- Closes the top of the dry tower that holds a pool robot's pump motor, carries the shaft seals, and takes the motor's 19 W of heat to the water.
- Datum: the motor's mounting face, z 0, on the shaft axis, upward.
- Motor: 42 mm can, 8 mm shaft, centring boss 17 x 1.9, two M3 holes 32 apart.
- Two M3 x 12 screws hold cap and motor together from the wet side. Under each head, a bonded seal, 7.5 across and 1 thick, keeps water out of the screw hole.
- Tower: its rim lies from z 0 to 4.5, with a bore of 38.2. The lowest 3.2 mm of the bore has a flat 17.1 from the axis. An O-ring, 43 x 2, lies in the rim's top face.
- Two seals, 8 x 16 x 7, stacked, the lower at z 3.
- A washer turns with the shaft from z 18.4. Above the rim, the pump tube leaves 52 mm.
- Water at 4 m, chlorinated or salt.
- 30,000 a year.

Heat decides the material. Between the motor's face and the wet side lie 7.1 mm of cap over about 800 mm2 of contact. In stainless steel, 19 W needs a difference of some 11 K; in plastic it would be hundreds. Grade 316 also withstands pool water.

Every working face is round, so the cap is turned from bar, and only the flat and two screw holes are milled. A 38 mm spigot fills the tower's bore and meets the motor steel on steel. A 50 mm flange, 2.5 thick, covers the O-ring. The spigot is 4.6 long, 0.1 more than the rim is thick: at 4.5, a moulded rim 0.1 mm over size would hold the steel faces apart, and 19 W through 0.1 mm of air needs some 90 K more. The spigot's tolerance is +0.05 and nothing under, and the tower's designer is asked to hold the rim to 4.5 ± 0.1; steel then always meets steel, and the O-ring in its 1.5 mm groove is still squeezed by at least 0.25 mm. The O-ring also takes up the play between rim and cap, 0.25 mm at most.

The neck is 22 mm across, which leaves 3 mm of wall round the 16 mm seal bore. The bore is 14.5 deep for 14 mm of seals, and the neck ends at z 17.5, 0.9 below the turning washer. A recess of 17.1 mm centres the motor, so shaft and seals share one axis. The flat stops the cap turning as the screws are tightened.

The part in CadQuery (millimetres):

```python
"""Pump cap. z = 0 on the pump motor's face. The motor's screws clamp steel on steel, and the tower's rim lies between motor and flange."""

import cadquery as cq

PUMP_Z = 151
PUMP_PCD = 32
CAP_SPIGOT, CAP_SEAT, CAP_D, CAP_T, CAP_NECK = 38, 4.6, 50, 2.5, 22  # the steel cap takes the pump motor's 19 W to the water, 12 K under the motor's face; its spigot, 4.6 +0.05/0 long, reaches the motor through a rim of 4.5 ± 0.1
CAP_FLAT, CAP_FLAT_H = 17, 3.5
PUMP_BOSS, PUMP_SCREW_HOLE, CAP_HOLE = (17, 2), 3.4, 12
SEAL_D, SEAL_W, PUMP_SEAL_Z = 16, 7, 154  # rotary shaft seal 8 x 16 x 7; its rubber case is sold 0.25 over the bore, for a press fit
CAP_TOP = PUMP_SEAL_Z + 2 * SEAL_W + 0.5


spigot, neck, bore, (pilot, pilot_depth) = CAP_SPIGOT / 2, CAP_NECK / 2, SEAL_D / 2, PUMP_BOSS
flange, floor, top = CAP_SEAT + CAP_T, PUMP_SEAL_Z - PUMP_Z, CAP_TOP - PUMP_Z

cap = (
    cq.Workplane("XZ")
    .moveTo(pilot / 2 + 0.35, 0)
    .lineTo(spigot - 0.5, 0)
    .lineTo(spigot, 0.5)
    .lineTo(spigot, CAP_SEAT)
    .lineTo(CAP_D / 2, CAP_SEAT)
    .lineTo(CAP_D / 2, flange - 0.5)
    .lineTo(CAP_D / 2 - 0.5, flange)
    .lineTo(neck + 0.5, flange)
    .tangentArcPoint((neck, flange + 0.5), relative=False)
    .lineTo(neck, top - 0.5)
    .lineTo(neck - 0.5, top)
    .lineTo(bore + 0.3, top)
    .lineTo(bore, top - 0.5)
    .lineTo(bore, floor)
    .lineTo(CAP_HOLE / 2, floor)
    .lineTo(CAP_HOLE / 2, pilot_depth)
    .lineTo(pilot / 2 + 0.05, pilot_depth)
    .lineTo(pilot / 2 + 0.05, 0.3)
    .close()
    .revolve(360, (0, 0, 0), (0, 1, 0))
)

flat = cq.Workplane("XY").box(2 * spigot, spigot + 1 - CAP_FLAT, CAP_FLAT_H, centered=(True, False, False)).translate((0, CAP_FLAT, 0))
screws = (
    cq.Workplane("XY")
    .pushPoints([(-PUMP_PCD / 2, 0), (PUMP_PCD / 2, 0)])
    .circle(PUMP_SCREW_HOLE / 2)
    .extrude(flange, both=True)
)

result = cap.cut(flat).cut(screws)
```
